An angle sensor on a servo's circuit board reads a magnet that turns with the output shaft, and this part carries that magnet, a disc of 4 x 2 mm magnetised across its diameter. With heights from the case's underside, the shaft's lower end is at z = 10.9 and has a 3.2 mm bore, 3.5 mm deep; the magnet's lower face must lie at z = 5.1. Shaft and holder are lowered together through a bearing of 6 mm bore, the part turns at 110 rpm with no load but the magnet's own, and it must not disturb the magnet's field. Yearly need: 1,500.

Steel would draw the field away from the sensor, so the holder is brass, which also turns easily from bar. It is 5 mm across, small enough to pass the 6 mm bearing with 0.5 mm a side.

The body runs from the shaft's end down to the magnet's lower face, 5.8 mm long. Its shoulder rests on the shaft and sets the magnet's height. A stub of 3.15 mm, 2.8 mm long, goes into the bore with 0.025 mm a side for adhesive and 0.7 mm beyond its end for the surplus. The pocket is 4.05 mm across and 2 mm deep, so the magnet ends flush inside a wall of just under 0.5 mm. With no torque to carry, bonding is enough at both places.

CAD program (build123d, mm):

```python
"""Magnet holder."""

from build123d import *

TIP_CHAMFER = 0.15
PIT = 13.4
OUTPUT_BEARING = (6, 10, 2.5, 1.2, 11)
BEARING_BORE, BEARING_D, BEARING_W = OUTPUT_BEARING[:3]
SHAFT_END = PIT - BEARING_W
HOLDER_SEAT_D = 3.2
HOLDER_D = 5
HOLDER_STUB_L = 2.8
MAGNET_D = 4
MAGNET_T = 2
MAGNET_Z = 5.1
GLUE_GAP = 0.05


def rods(places, d, z0, z1):
    """Upright cylinders, to be given to add()."""
    return [Pos(x, y, z0) * Solid.make_cylinder(d / 2, z1 - z0) for x, y in places]


stub_top = SHAFT_END + HOLDER_STUB_L
with BuildPart() as holder:
    add(rods([(0, 0)], HOLDER_D, MAGNET_Z, SHAFT_END) + rods([(0, 0)], HOLDER_SEAT_D - GLUE_GAP, SHAFT_END, stub_top))
    ends = holder.edges().group_by(Axis.Z)
    chamfer(ends[0] + ends[-1], TIP_CHAMFER)
    add(rods([(0, 0)], MAGNET_D + GLUE_GAP, MAGNET_Z, MAGNET_Z + MAGNET_T), mode=Mode.SUBTRACT)

result = holder.part
```
